- Clamps a plastic fan onto a spindle shaft and gives a place to trim the rotor's balance at that end.
- Datum: the rear end of the fan's hub, 12.3 mm across.
- The shaft's tail, 7.99 mm in diameter, stands 1.5 mm beyond it and has an M4 thread in its end, 8.5 mm deep.
- Fan blades leave a space 19 mm across; a fixed grille lies 12.2 mm behind the datum. The screw's head takes 4 mm.
- Trimming: M2.5 x 3 set screws, reached through the grille side before the cover is fitted.
- Turns at 24,000 rpm; grade G2.5.
- 3,000 a year.

G2.5 at 24,000 rpm allows the rotor's centre of mass only 2.5 / 2,513 = 0.001 mm off axis. The disc must not add an error of its own, so it is turned in C45 with rim and recess cut in one chucking.

An 8 mm recess centres it on the shaft's tail, because the M4 screw in its 4.5 mm hole cannot. The recess is 2.5 mm deep and the tail enters 1.5 mm. The 1 mm left over makes the disc press on the fan and not on the shaft.

The rim is 17 mm, inside the blades. Six through holes for M2.5 screws lie on a 12.5 mm circle, with 1 mm of steel left to both recess and rim. The disc is 4.5 mm thick, so a 3 mm set screw sits fully inside. With the screw's head it ends 3.7 mm short of the grille.

CAD program (build123d, mm):

```python
"""Balance disc."""

from build123d import *

CLEAR = {2.5: 2.9, 3: 3.4, 4: 4.5}
TRIM_HOLES = 6
REAR_TRIM = 12.5
DISC_D, DISC_T, DISC_RECESS = 17, 4.5, 2.5
TAIL_D = 8


def half_section(outline):
    with BuildSketch(Plane.XZ) as section:
        Polygon(*[(d / 2, z) for d, z in outline], align=None)
    return section.sketch


DISC_BORE = [(TAIL_D + 0.4, 0), (TAIL_D, 0.2), (TAIL_D, DISC_RECESS), (CLEAR[4], DISC_RECESS)]

# Its recess centres it on the shaft's tail and stays clear of the tail's end, so that it clamps the fan.
with BuildPart() as disc:
    revolve(half_section([*DISC_BORE, (CLEAR[4], DISC_T), (DISC_D, DISC_T), (DISC_D, 0)]))
    with PolarLocations(REAR_TRIM / 2, TRIM_HOLES):
        Hole(2.5 / 2)

result = disc.part
```
